A linear axis hangs on the front of a welded steel beam, and the beam's face isn't flat enough for it. Design what goes between them. The datum is the axis's centre line, with x = 0 near its left end.

- **Axis body:** aluminium, 90 mm high (45 mm each way), from x = -17 to 456. It has M6 threads at x = 75, 240 and 405, each 36.5 mm above and below the centre line. The screws come from inside the beam, through its 5 mm wall.
- **Beam:** S235 tube. Its flat face runs from 57 mm below to 52 mm above the centre line, and from x = -16 to 460.
- **Load:** 141 N of weight, and 17 N m that tips the axis forward.

The axis must sit level and flat, and must come back to the same height after service. We build 30 a year.

Flatness has to come after welding, so this is a steel bar that is welded to the beam first and milled afterwards. S235 flat bar welds to the tube without trouble. It is 445 mm long and 96 mm high, which stays on the beam's flat face, and its seat finishes 5 mm thick.

Along the lower edge I leave a ledge 6 mm wide that stands 2 mm proud of the seat. The axis body rests on it, so the ledge sets height and level, and the screws only have to pull. The weight spreads over 2 x 445 mm, about 0.16 MPa. The tipping moment puts 17 N m / 73 mm = 233 N on the upper row, or 78 N a screw, which is little for M6.

The six holes are 6.6 mm. Their clearance lets the body settle on the ledge before the screws are tightened.

The model, in CadQuery:

```python
"""Axis pad. Welded to the beam, then milled together with the feet of the posts that carry the beam.

x runs along the axis from the datum, y up from its centre line and z out from the beam, with the seat at z = 0. The axis body stands on the ledge.
"""

import cadquery as cq

BOTH = (-1, 1)
CLEAR = {3: 3.4, 4: 4.5, 5: 5.5, 6: 6.6, 8: 9}
PAD = dict(x=(3, 448), t=5, ledge=6, rise=2)  # the X axis's seat
X = dict(half=45, mounts=[(x, s * 36.5) for x in (75, 240, 405) for s in BOTH])

start, end = PAD["x"]
foot = -X["half"] - PAD["ledge"]

pad = (
    cq.Workplane("YZ", origin=(start, 0, 0))
    .polyline([
        (foot, -PAD["t"]),
        (X["half"], -PAD["t"]),
        (X["half"], 0),
        (-X["half"], 0),
        (-X["half"], PAD["rise"]),
        (foot, PAD["rise"]),
    ])
    .close()
    .extrude(end - start)
    .copyWorkplane(cq.Workplane("XY"))
    .pushPoints(X["mounts"])
    .hole(CLEAR[6])
)

result = pad
```
